- Keeps a drone's battery from sliding lengthwise on its deck; one stands at each end of each of two packs.
- Datum: deck surface, pack's centre line, and the plane 0.5 mm beyond the pack's end.
- Pack: 2 kg, 76 mm wide, edges rounded by 4 mm. It lies on a pad 5 mm above the deck, and the pad ends 17 mm short of the pack's end.
- The deck ends 4.5 mm beyond the datum plane.
- At each pack's front end, a 7 mm hole in the deck, 11 mm under the pack from that plane and up to 1 mm off the centre line, must stay open to a long key when the pack is off.
- Load: 75 N along the pack, in a hard landing on a slope.
- Packs are dropped in from above, often in a hurry.
- 400 a year.

Only 4.5 mm of deck lies beyond the datum plane, too little for a screwed foot. So the foot goes the other way, under the pack: 15 mm long and 3.5 mm thick, it stays clear of the pad and 1.5 mm below the pack. Two countersunk M3 screws keep its top flush.

The upright is 36 mm wide, 4 mm thick and 20 mm high. Its face is straight up to 15 mm, so it meets the pack's flat end above the 4 mm rounding. Above that it leans back by 2 mm and guides the pack in. At 75 N the root sees about 75 × 11.5 / 96 = 9 MPa, little for PA12, and a 2 mm fillet eases the corner.

A notch 10 mm wide in the foot leaves the key hole open. Printing suits 400 small pieces a year and needs no mould.

CAD program (CadQuery, mm):

```python
"""Pack stop. The face that meets a pack's end lies on y = 0. The notch in its foot passes the key for an arm's bolt."""

import cadquery as cq

CLEAR = {3: 3.4, 4: 4.5, 5: 5.5}  # clearance holes, by screw size
SINK = {3: 6.8, 4: 9}  # countersinks for ISO 10642 heads
ACCESS = 7  # the deck's hole for the long key, which reaches a bolt of the drone's arm
STOP = (36, 4, 20)
STOP_FOOT = (15, 3.5)
STOP_SCREW = (12, 8)
STOP_SCREWS = [(side * STOP_SCREW[0], -STOP_SCREW[1]) for side in (-1, 1)]

(wide, thick, high), (long, foot) = STOP, STOP_FOOT
section = [(-long, 0), (thick, 0), (thick, high), (thick / 2, high), (0, high - 5), (0, foot), (-long, foot)]
notch = cq.Workplane("XY").center(0, -long).slot2D(2 * long - 12, ACCESS + 3, 90).extrude(foot)
stop = (
    cq.Workplane("YZ")
    .polyline(section)
    .close()
    .extrude(wide / 2, both=True)
    .edges(cq.selectors.NearestToPointSelector((0, 0, foot)))
    .fillet(2)
    .cut(notch)
    .copyWorkplane(cq.Workplane("XY", origin=(0, 0, foot)))
    .pushPoints(STOP_SCREWS)
    .cskHole(CLEAR[3], SINK[3], 90)
)

result = stop
```
